At the stern of an underwater vehicle the tether enters through an upright sleeve, which holds the end of the cable's slack loop clear of the propellers. The lifting pull is taken elsewhere.

The sleeve stands on a 4 mm plate of 316 stainless, over a 19 mm hole; take the plate's top as datum. The tether's moulded end sits on the sleeve's top at 180 mm. Its spigot, 18.9 mm across and 20 mm long, goes inside, and has a groove 3.2 mm wide and 1 mm deep, 10 mm below the top. It must be locked there and come free with a hex key. The cable's plug, 18 mm across, has to pass right through. A brace holds the sleeve at 115 mm, through a hole of 22.8 mm.

Allow for a knock of 100 N sideways at the top. One per vehicle, six a year.

A plain tube does all of this. Stock 316 tube of 22 x 1.5 mm has a 19 mm bore, which passes the 18 mm plug and, at its nominal size, fits the 18.9 mm spigot, and it slides into the brace's hole. Being the same steel as the plate, it can be welded to it. It is sawn to 180 mm. The spigot has only 0.1 mm of play, and a stock wall may be 10% too thick, which narrows the bore by 0.3 mm to 18.7 mm; so the top 22 mm of the bore is reamed to 19 mm.

One M3 thread, 10 mm below the top, takes a set screw whose end enters the groove of the cable's end. The wall gives it three turns, enough to locate the spigot but not to hang a load on.

Bending is mild: 100 N x 65 mm above the brace is 6.5 N m, on a section modulus of 464 mm³, or 14 MPa. Even without the brace it would be 39 MPa at the foot.

The model, in FreeCAD:

```python
"""Mast."""

import FreeCAD as App
import Part
from FreeCAD import Vector

YOKE_H = 66
PLATE_T = 4
FLOAT_LOW = YOKE_H + PLATE_T
MAST_D = 22
MAST_WALL = 1.5
MAST_TOP = 250
TERMINATION_SUNK = 20

MAST_HOLE = Vector(-MAST_D / 2, 0, MAST_TOP - FLOAT_LOW - TERMINATION_SUNK / 2)


def make_ring(d, length, bore=0):
    """A plain length of rod or tube, or a disc."""
    rod = Part.makeCylinder(d / 2, length)
    if bore:
        rod = rod.cut(Part.makeCylinder(bore / 2, length))
    return rod


mast = make_ring(MAST_D, MAST_TOP - FLOAT_LOW, MAST_D - 2 * MAST_WALL)
# tapped M3, from 1 mm outside the wall to 1 mm inside it
mast = mast.cut(Part.makeCylinder(3 / 2, MAST_WALL + 2, MAST_HOLE - Vector(1, 0, 0), Vector(1, 0, 0)))

result = mast
Part.show(result)
```
